Rear half of a thrown 900 g robot's watertight body. Datum: middle of the axle line; x forward, y left, z up, in mm.

- Front half: meets at x 0, with the gasket in its face; ten M2 sleeve nuts, 3 across, at y 0, ±29.5, ±59 and z ±19.7.
- Axle housings: spigots 45.14, flanges 53 at y ±69, eight M2 screws and a 2 mm dowel on radius 24.55.
- Motors: 16 across, at x -9.5, z -8.5, reaching in to y ±37.5.
- Battery tray: 74.4 x 29.6, its back at x -10.5; four feet at x -8.5, with M2 screws at y ±14.75, z ±17.2.
- A 44 x 24 board behind it: back at x -16.5, M2 screws at y ±11, z 0.
- Tail plate: 24 x 20 x 2, back at x -27; M2.5 screws at y ±8.5, z ±6.7. The tail's moulded head, 11.6 x 19, stands 2.5 ahead of the plate.
- Upright antenna jacks, 1/4-36: x -18.5, y ±47.7, seat z 10.
- M6 switch at y -28.5, M10 x 0.5 charging socket at y 28.5, both z 4.
- Two watertight vent membranes, 5 across, stuck inside at x -18, y ±33, z -9.5.
- Landings: 6.6 kN across each housing; 15 kN along or 20 kN aslant on one.
- Crushed tyres leave 35 round the axle.
- 300 a year; 1 m of water.

Landing loads enter through the two axle housings, so both collars are one piece with the shell and no joint lies between them. A 15 kN end landing presses about 29 MPa on a collar's face.

It is milled from 6061-T6 and hard anodised; 300 a year don't repay a casting die. The threads for the antenna jacks are masked and stay bare, since they bond the leads' screens to the shell. The split at x = 0 opens the whole room to one cutter direction, with corners of 4.2 mm radius. The room winds round the ten nuts and goes down in steps: a seat for the tray, then wells that leave 2 mm of wall behind the flat. Two ribs with 4.4 mm posts carry the board.

Each end is bored 45.2 for the spigot, and 16.2 beyond it, off the axle line, to hold the motor's tail. A third bore opens the housing to the room.

The tail's boss stands 7 mm off the flat, which gives depth for the sunk plate and its screws. It reaches about 29 mm from the axle, inside the 35 mm allowed.

The model, in FreeCAD:

```python
"""Rear shell."""

import math
import FreeCAD as App
import Part
from FreeCAD import Vector

TUBE_R = 24
FLARE_FROM, FLARE_R = 54.5, 25.7  # the tube swells into its collars
SHELL_END = 62
FLAT_X, FLAT_END, FLAT_RUNOUT = 20, 50, 14  # the flats in front and behind, and the radius they run out on
BOLT_PITCH, BOLT_COUNT, BOLT_Z = 29.5, 5, 19.7
BOLT_SEAT = 7.5
BOLT_POCKET = 4.2
BOLT_MOUTH = 9.5  # from here each pocket is cut open, so that it leaves no feather edge
SLEEVE_D = 3
ROOM_END, ROOM_Z, POST_R, ROOM_CORNER = 57.7, 20, 4.7, 4.2  # the room inside winds round the bolts
WELL_Z, WELL_FLOOR = 12.5, 18  # its deepest part, behind each flat
DOWEL_D = 2
DOWEL_DEEP = 4
CORD_ROOM = 0.8
LEAD_IN = 0.3
BOARD_TAP = 4.5
REAR_FLOOR = 8.5
PACK_SEAT, PACK_SEAT_END, PACK_SEAT_Z, SEAT_PLAY = 10.5, 37.3, 14.9, 0.05  # takes the battery tray, which stands on its four feet
REAR_WELL_END, END_FLOOR, END_DROP = 36, 13.5, 2  # the ends of the room keep clear of the antennas' seats
POST_TOP, BOARD_POST_D = 16.5, 4.4  # the interface board is screwed to two posts, where it has no copper
INSULATOR_THICK = 0.5
RIB_FLOOR, RIB_Y, RIB_WIDE = POST_TOP + INSULATOR_THICK, 11, 5  # two ribs carry the insulating sheet behind the board
PIN_WELL, PIN_WELL_FLOOR = (11, 19, ROOM_CORNER), 21  # keeps the shell 3 from the connector pins that stand out behind the board
REAR_STEPS = ((PACK_SEAT + SEAT_PLAY, PACK_SEAT_END, PACK_SEAT_Z, 0), (END_FLOOR, ROOM_END, WELL_Z - END_DROP, -END_DROP), (POST_TOP, REAR_WELL_END, WELL_Z, 0))  # depth, half length, half height, middle
HOLDER_SCREWS = [(y, z) for y in (-BOLT_PITCH / 2, BOLT_PITCH / 2) for z in (-17.2, 17.2)]
HOLDER_TAP = 4.1
COLLAR_R, COLLAR_EDGE, COLLAR_END = 26.5, 1.6, 69
COLLAR_BORE_R, COLLAR_FLOOR = 22.6, 63.5  # pilots and seals the gear case
BREATHER_AT, BREATHER_D, BREATHER_END = (-9.3, 8.6), 14, 56.5  # opens each gear case to the room
CASE_BOLT_R, CASE_BOLTS, CASE_TAP, CASE_DOWEL_ANGLE = 24.55, 8, 4.7, 180
BOSS_X, BOSS_Z, BOSS_Y, BOSS_FOOT_Y, BOSS_ROUND = 27, 11.5, 13.5, 20, 2  # the tail's boss
ROOT_WIDE, ROOT_HIGH, ROOT_CORNER, ROOT_THICK = 24, 20, 3, 2  # the tail's steel plate, sunk into it
ROOT_X = BOSS_X - ROOT_THICK
TAIL_SCREWS = [(y, z) for y in (-8.5, 8.5) for z in (-6.7, 6.7)]
TAIL_SOCKET = (ROOT_WIDE + 0.3, ROOT_HIGH + 0.3, ROOT_CORNER)
TAIL_THREAD = 2.5
TAIL_TAP = 4.7
TAIL_HEAD = (11.6, 19, 2.8)
TAIL_HEAD_THICK = 2.5
HEAD_POCKET, HEAD_POCKET_DEEP = (TAIL_HEAD[0] + 0.4, TAIL_HEAD[1] + 0.4, ROOT_CORNER), TAIL_HEAD_THICK + 0.1
FITTING_Y, FITTING_Z, FITTING_R, FITTING_X = 28.5, 4, 8, 23.5  # knob on the right, charging cap on the left
FITTING_WEB = 12  # fills the slit between their bosses and the tail's
SWITCH_SEAT, SWITCH_ROOM, SWITCH_HOLE = 21.8, 10.4, 6.1
SWITCH_KEY, SWITCH_KEY_D = 5.6, 3  # a lug on the switch lies in this keyway
PLUG_THREAD = 10
PLUG_RECESS = 12
VENT_Y, DIMPLE_Y, VENT_Z, VENT_D, DIMPLE_DEEP = 33, 38.5, -9.5, 2, 1
MAST_X, MAST_Y, MAST_R, MAST_SEAT = -18.5, 47.7, 7, 10  # the antennas' bosses
MAST_STEP, MAST_FOOT, MAST_FOOT_R, MAST_SCALLOP_R = -5, -13, 6.2, 7.2
MAST_THREAD = 6.35
MAST_CORE = 5.65
MAST_TAP = 6
MAST_DRILL = 10.6
MAST_RECESS = 12
COAX_WAY_D, COAX_WAY_Z = 4.5, 1.7  # from there to the room
MODULE = 0.5
PINION_TEETH = 17
GEAR_TEETH = 34
CENTRES = MODULE * (PINION_TEETH + GEAR_TEETH) / 2
MOTOR_ANGLE = 42  # the motor lies behind the axle and this far below it
MOTOR_X, MOTOR_Z = -CENTRES * math.cos(math.radians(MOTOR_ANGLE)), -CENTRES * math.sin(math.radians(MOTOR_ANGLE))
CRADLE_D, CRADLE_END = 16.2, 35.5  # the bore in the rear shell that holds the motor's tail
BOLTS = [((k - (BOLT_COUNT - 1) / 2) * BOLT_PITCH, z) for k in range(BOLT_COUNT) for z in (BOLT_Z, -BOLT_Z)]
SIDES = (1, -1)  # left, right
VENTS, DIMPLES, COAX_WAYS, INTERFACE_SCREWS = ([(side * y, z) for side in SIDES] for y, z in ((VENT_Y, VENT_Z), (DIMPLE_Y, VENT_Z), (MAST_Y, COAX_WAY_Z), (RIB_Y, 0)))
MASTS = [(MAST_X, side * MAST_Y) for side in SIDES]
CHARGER, SWITCH, SWITCH_KEYWAY = (FITTING_Y, FITTING_Z), (-FITTING_Y, FITTING_Z), (SWITCH_KEY - FITTING_Y, FITTING_Z)


def across(x):
    """The plane across the robot at x; its sketch axes are y and z."""
    return App.Placement(Vector(x, 0, 0), App.Rotation(Vector(0, 1, 0), Vector(0, 0, 1), Vector(1, 0, 0), "ZXY"))


def level(z):
    """The level plane at z."""
    return App.Placement(Vector(0, 0, z), App.Rotation())


def drive_plane(side, y=0):
    """Square to the axle at a station: z points outboard, x toward the motor."""
    x_dir = Vector(MOTOR_X, 0, MOTOR_Z).normalize()
    z_dir = Vector(0, side, 0)
    return App.Placement(Vector(0, side * y, 0), App.Rotation(x_dir, z_dir.cross(x_dir), z_dir, "ZXY"))


def polar(radius, angle):
    return radius * math.cos(math.radians(angle)), radius * math.sin(math.radians(angle))


CASE_SCREWS = [polar(CASE_BOLT_R, (k + 0.5) * 360 / CASE_BOLTS) for k in range(CASE_BOLTS)]
CASE_DOWEL = polar(CASE_BOLT_R, CASE_DOWEL_ANGLE)


def line(start, end):
    return Part.LineSegment(start, end).toShape()


def arc(centre, start, end):
    """The shorter arc round a centre."""
    bow = (start - centre) + (end - centre)
    middle = centre + bow * ((start - centre).Length / bow.Length)
    return Part.Arc(start, middle, end).toShape()


def tangent_arc(start, end):
    """An arc in the plane x = 0 that leaves its start along y."""
    chord = end - start
    centre = start + Vector(0, 0, chord.Length ** 2 / (2 * chord.z))
    return arc(centre, start, end)


def slot(a, b, radius, way):
    """A slot with its end centres at a and b, extruded along way."""
    end = (b - a).normalize() * radius
    side = (b - a).cross(way).normalize() * radius
    wire = Part.Wire([
        line(a + side, b + side),
        Part.Arc(b + side, b + end, b - side).toShape(),
        line(b - side, a - side),
        Part.Arc(a - side, a - end, a + side).toShape(),
    ])
    return Part.Face(wire).extrude(way)


def pocket(x, depth, long, high, corner, y=0, z=0):
    """A block with rounded corners, from x along the x axis."""
    box = Part.makeBox(abs(depth), long, high, Vector(min(x, x + depth), y - long / 2, z - high / 2))
    return box.makeFillet(corner, [e for e in box.Edges if e.BoundBox.XLength > abs(depth) / 2])


def holes(plane, places, diameter, depth):
    """Plain round tools along the plane's normal."""
    matrix = plane.toMatrix()
    return [Part.makeCylinder(diameter / 2, abs(depth), Vector(x, y, min(depth, 0))).transformed(matrix) for x, y in places]


def room_outline(half_height):
    reach = POST_R + ROOM_CORNER
    low = half_height - ROOM_CORNER
    run = math.sqrt(reach ** 2 - (BOLT_Z - low) ** 2)
    last_y = (BOLT_COUNT - 1) / 2 * BOLT_PITCH
    end_y = ROOM_END - ROOM_CORNER
    end_z = BOLT_Z - math.sqrt(reach ** 2 - (last_y - end_y) ** 2)
    arcs = []  # centre, start, end
    for k in range(BOLT_COUNT):
        y = k * BOLT_PITCH - last_y
        post = Vector(0, y, BOLT_Z)
        before, wall_before = Vector(0, y - run, low), Vector(0, y - run, half_height)
        after, wall_after = Vector(0, y + run, low), Vector(0, y + run, half_height)
        if k == 0:
            before, wall_before = Vector(0, -end_y, end_z), Vector(0, -ROOM_END, end_z)
        if k == BOLT_COUNT - 1:
            after, wall_after = Vector(0, end_y, end_z), Vector(0, ROOM_END, end_z)
        start = post + (before - post) * (POST_R / reach)
        end = post + (after - post) * (POST_R / reach)
        arcs += [(before, wall_before, start), (post, start, end), (after, end, wall_after)]
    arcs += [(c * -1, s * -1, e * -1) for c, s, e in arcs]
    edges = []
    previous = arcs[-1][2]
    for centre, start, end in arcs:
        if (start - previous).Length > 1e-6:
            edges.append(line(previous, start))
        edges.append(arc(centre, start, end))
        previous = end
    return Part.Face(Part.Wire(edges))


def half_tube(way):
    """The outside that both shells share: way is +1 in front, -1 behind."""
    left, right = Vector(0, SHELL_END, way * FLARE_R), Vector(0, -SHELL_END, way * FLARE_R)
    left_flare, right_flare = Vector(0, FLARE_FROM, way * TUBE_R), Vector(0, -FLARE_FROM, way * TUBE_R)
    profile = Part.Wire([
        line(left, Vector(0, SHELL_END, 0)),
        line(Vector(0, SHELL_END, 0), Vector(0, -SHELL_END, 0)),
        line(Vector(0, -SHELL_END, 0), right),
        tangent_arc(right_flare, right),
        line(right_flare, left_flare),
        tangent_arc(left_flare, left),
    ])
    tube = Part.Face(profile).revolve(Vector(0, 0, 0), Vector(0, 1, 0), 180)
    flat_x = way * (FLAT_X + FLAT_RUNOUT)
    tube = tube.cut(slot(Vector(flat_x, -FLAT_END, -COLLAR_R), Vector(flat_x, FLAT_END, -COLLAR_R), FLAT_RUNOUT, Vector(0, 0, 2 * COLLAR_R)))
    tube = tube.cut(holes(across(way * BOLT_SEAT), BOLTS, BOLT_POCKET, way * TUBE_R))
    mouths = [
        slot(Vector(way * BOLT_MOUTH, y, z), Vector(way * BOLT_MOUTH, y, math.copysign(2 * TUBE_R - BOLT_Z, z)), BOLT_POCKET / 2, Vector(way * TUBE_R, 0, 0))
        for y, z in BOLTS
    ]
    return tube.cut(mouths).removeSplitter()


def collar(side):
    edge, foot = Vector(0, side * (SHELL_END + COLLAR_EDGE), COLLAR_R), Vector(0, side * SHELL_END, FLARE_R)
    points = [foot, Vector(0, side * SHELL_END, 0), Vector(0, side * COLLAR_END, 0), Vector(0, side * COLLAR_END, COLLAR_R), edge]
    edges = [line(a, b) for a, b in zip(points, points[1:])]
    profile = Part.Wire(edges + [tangent_arc(edge, foot)])
    return Part.Face(profile).revolve(Vector(0, 0, 0), Vector(0, 1, 0), 360)


def tail_boss():
    """The tail's boss."""
    plan = [(-FLAT_X, BOSS_FOOT_Y), (-BOSS_X, BOSS_Y), (-BOSS_X, -BOSS_Y), (-FLAT_X, -BOSS_FOOT_Y), (-FLAT_X, BOSS_FOOT_Y)]
    boss = Part.Face(Part.makePolygon([Vector(x, y, -BOSS_Z) for x, y in plan])).extrude(Vector(0, 0, 2 * BOSS_Z))
    return boss.makeFillet(BOSS_ROUND, [e for e in boss.Edges if e.BoundBox.ZLength > BOSS_Z and e.CenterOfMass.x < -BOSS_X + 0.01])


def rear_skin():
    """The rear shell's outside, with its collars and bosses."""
    skin = half_tube(-1)
    skin = skin.multiFuse([collar(side) for side in SIDES]).removeSplitter()
    skin = skin.fuse(tail_boss()).removeSplitter()
    fittings = holes(across(-FLAT_X), [SWITCH, CHARGER], 2 * FITTING_R, FLAT_X - FITTING_X)
    fittings.append(Part.makeBox(FITTING_X - FLAT_X, 2 * FITTING_Y, FITTING_WEB, Vector(-FITTING_X, -FITTING_Y, FITTING_Z - FITTING_WEB / 2)))
    skin = skin.multiFuse(fittings).removeSplitter()
    for radius, low, high in ((MAST_FOOT_R, MAST_FOOT, MAST_STEP), (MAST_R, MAST_STEP, MAST_SEAT)):
        skin = skin.multiFuse(holes(level(low), MASTS, 2 * radius, high - low)).removeSplitter()
    return skin.cut(holes(level(MAST_SEAT), MASTS, 2 * MAST_SCALLOP_R, TUBE_R)).removeSplitter()


def rear_wells():
    """Middle and length of the three wells that the interface board's ribs leave."""
    inner, outer = RIB_Y - RIB_WIDE / 2, RIB_Y + RIB_WIDE / 2
    return [(0, 2 * inner)] + [(side * (outer + REAR_WELL_END) / 2, REAR_WELL_END - outer) for side in (1, -1)]


shell = rear_skin()
shell = shell.cut(room_outline(ROOM_Z).extrude(Vector(-REAR_FLOOR, 0, 0)))
for depth, end, half_height, middle in REAR_STEPS:
    shell = shell.cut(pocket(0, -depth, 2 * end, 2 * half_height, ROOM_CORNER, z=middle))
rib_room = pocket(0, -RIB_FLOOR, 2 * REAR_WELL_END, 2 * WELL_Z, ROOM_CORNER)
shell = shell.cut(rib_room.cut(holes(across(0), INTERFACE_SCREWS, BOARD_POST_D, -RIB_FLOOR)))
shell = shell.cut(pocket(0, -PIN_WELL_FLOOR, *PIN_WELL))
shell = shell.cut([pocket(0, -WELL_FLOOR, long, 2 * WELL_Z, ROOM_CORNER, y=middle) for middle, long in rear_wells()])
shell = shell.removeSplitter()
shell = shell.cut(holes(across(0), BOLTS, SLEEVE_D, -BOLT_SEAT))
shell = shell.cut(holes(across(-REAR_FLOOR), HOLDER_SCREWS, 2, -HOLDER_TAP))
shell = shell.cut(holes(across(-POST_TOP), INTERFACE_SCREWS, 2, -BOARD_TAP))

# Drive seats
for side in SIDES:
    end = drive_plane(side, COLLAR_END)
    shell = shell.cut(holes(end, [(0, 0)], 2 * COLLAR_BORE_R, COLLAR_FLOOR - COLLAR_END))
    shell = shell.cut(holes(end, [(CENTRES, 0)], CRADLE_D, CRADLE_END - COLLAR_END))
    shell = shell.cut(holes(end, CASE_SCREWS, 2, -CASE_TAP))
    shell = shell.cut(holes(end, [CASE_DOWEL], DOWEL_D, -DOWEL_DEEP - 0.2))
    shell = shell.cut(Part.makeCylinder(BREATHER_D / 2, COLLAR_END - BREATHER_END, Vector(BREATHER_AT[0], side * COLLAR_END, BREATHER_AT[1]), Vector(0, -side, 0)))
    shell = shell.cut(Part.makeCone(COLLAR_BORE_R, COLLAR_BORE_R + LEAD_IN, LEAD_IN, Vector(0, side * (COLLAR_END - LEAD_IN), 0), Vector(0, side, 0)))

# Tail socket
shell = shell.cut(pocket(-ROOT_X, ROOT_X - BOSS_X, *TAIL_SOCKET))
shell = shell.cut(pocket(-ROOT_X, HEAD_POCKET_DEEP, *HEAD_POCKET))
shell = shell.cut(holes(across(-ROOT_X), TAIL_SCREWS, TAIL_THREAD, TAIL_TAP))

# Switch, charging socket and vents
shell = shell.cut(holes(across(-WELL_FLOOR), [SWITCH], SWITCH_ROOM, WELL_FLOOR - SWITCH_SEAT))
shell = shell.cut(holes(across(-WELL_FLOOR), [SWITCH_KEYWAY], SWITCH_KEY_D, WELL_FLOOR - SWITCH_SEAT))
shell = shell.cut(holes(across(-WELL_FLOOR), [SWITCH], SWITCH_HOLE, WELL_FLOOR - FITTING_X))
shell = shell.cut(holes(across(-WELL_FLOOR), [CHARGER], PLUG_THREAD, WELL_FLOOR - FITTING_X))
shell = shell.cut(holes(across(-FITTING_X), [CHARGER], PLUG_RECESS, CORD_ROOM))
shell = shell.cut(holes(across(-FLAT_X), VENTS, VENT_D, FLAT_X - WELL_FLOOR))
shell = shell.cut(holes(across(-FLAT_X), DIMPLES, VENT_D, DIMPLE_DEEP))

# Threads of the antenna jacks, and the ways of their leads
seat = level(MAST_SEAT)
shell = shell.cut(holes(seat, MASTS, MAST_RECESS, -CORD_ROOM))
shell = shell.cut(holes(seat, MASTS, MAST_THREAD, -MAST_TAP))
shell = shell.cut(holes(seat, MASTS, MAST_CORE, -MAST_DRILL))
shell = shell.cut(holes(across(0), COAX_WAYS, COAX_WAY_D, MAST_X))

result = shell.removeSplitter()
Part.show(result)
```
